A small servo motor drives a gear train in a robot's elbow through this first gear. Distances run from the end of the motor's shaft.

- Shaft: 19 mm outside, with a 12 mm bore 23 mm deep. The last 8 mm of the bore has a flat 5 mm from the axis.
- Two installations use the same part: a 120-tooth wheel at 69 mm centres, and a 96-tooth wheel at 57 mm. Both are module 1, 12 mm wide, and start 4 mm beyond the shaft's end.
- The motor goes in with the gear already fitted, through a 26 mm hole.
- Torque is 4 Nm, peak 10 Nm, in both directions, at up to 5,000 rpm, in oil.
- 3,000 a year.

Both centre distances give the same answer: 18 teeth of module 1. That is just above the 17 at which a 20° tooth starts to be undercut. The tip is 20 mm, so the gear passes the 26 mm hole.

Peak tooth force is 10 / 0.009 = 1,110 N. On 12 mm of face that is roughly 1,110 / 12 × 2.9 = 270 MPa in bending, which suits case-hardened 16MnCr5. The teeth are 14 mm long, so they overlap the wheel by 1 mm at each side.

The 22 mm shank is ground to 12.02 mm and pressed in. With about 105 MPa of pressure it holds 0.12 × 105 × π × 12² × 14 / 2 = 40 Nm, four times the peak. A milled flat on its last 8 mm backs that up.

Between shank and teeth is a 15 mm neck. Its shoulder stops on the shaft's end, and being under the 15.5 mm root it lets the hob run out.

CAD program (CadQuery, mm):

```python
"""Short pinion, along z with its teeth up. The end of the motor's shaft lies at z = 142."""

import math
import cadquery as cq

LEAD = 0.5  # lead-in chamfer of seats and shaft ends
TIGHT = 0.02  # a pressed shaft is this much over its bore

PINION_SHANK, PINION_FLAT, PINION_GRIP = 12, 5, 22
MOTOR_WALL = 122
MOTOR_REACH = 20
SHANK_END = MOTOR_WALL + MOTOR_REACH
SHANK_START = SHANK_END - PINION_GRIP

MODULE, COUNT = 1, 18
TEETH_START, TEETH_END = 145, 159
PLAY = 0.03  # the backlash of the mesh, half of it off each gear
COLLAR, HEAD = 15, 20


def polar(radius, angle):
    return radius * math.cos(math.radians(angle)), radius * math.sin(math.radians(angle))


def flank(module, count, play, pressure=20):
    """(radius, half the tooth's angle) up an involute flank, from root to tip."""
    pitch, alpha = module * count / 2, math.radians(pressure)
    base, root, tip = pitch * math.cos(alpha), pitch - 1.25 * module, pitch + module
    half = (math.pi / 2 - play / 2 / module) / count + math.tan(alpha) - alpha
    radii = [base + (tip - base) * t for t in (0, 0.45, 1)]
    curve = [(r, math.degrees(half - math.tan(math.acos(base / r)) + math.acos(base / r))) for r in radii]
    return [(root, curve[0][1])] + curve


def tooth_gaps():
    """The room between the involute teeth; a tooth stands on +x."""
    side, step = flank(MODULE, COUNT, PLAY), 360 / COUNT
    beyond = side[-1][0] + 0.3 * MODULE
    gaps = cq.Workplane("XY", origin=(0, 0, TEETH_START)).circle(beyond + 2)
    for k in range(COUNT):
        rising, falling = ([polar(r, k * step + s * a) for r, a in side] for s in (-1, 1))
        gaps = gaps.lineTo(*rising[0]) if k else gaps.moveTo(*rising[0])
        gaps = (
            gaps.lineTo(*rising[1])
            .threePointArc(rising[2], rising[3])
            .lineTo(*polar(beyond, k * step))
            .lineTo(*falling[3])
            .threePointArc(falling[2], falling[1])
            .lineTo(*falling[0])
        )
    return gaps.close().extrude(TEETH_END - TEETH_START)


shank_radius = (PINION_SHANK + TIGHT) / 2

# (radius, z) along the steps of the blank, with a lead-in on each standing edge
blank = (
    cq.Workplane("YZ")
    .polyline([
        (0, SHANK_START),
        (shank_radius - LEAD, SHANK_START),
        (shank_radius, SHANK_START + LEAD),
        (shank_radius, SHANK_END),
        (COLLAR / 2 - LEAD, SHANK_END),
        (COLLAR / 2, SHANK_END + LEAD),
        (COLLAR / 2, TEETH_START),
        (HEAD / 2 - LEAD, TEETH_START),
        (HEAD / 2, TEETH_START + LEAD),
        (HEAD / 2, TEETH_END - LEAD),
        (HEAD / 2 - LEAD, TEETH_END),
        (0, TEETH_END),
    ])
    .close()
    .revolve(360, (0, 0), (0, 1))
)

# driving flat
flat = (
    cq.Workplane("YZ", origin=(PINION_FLAT, 0, SHANK_START))
    .rect(24, 16)
    .extrude(8.1 - PINION_FLAT)
)

result = blank.cut(tooth_gaps()).cut(flat)
```
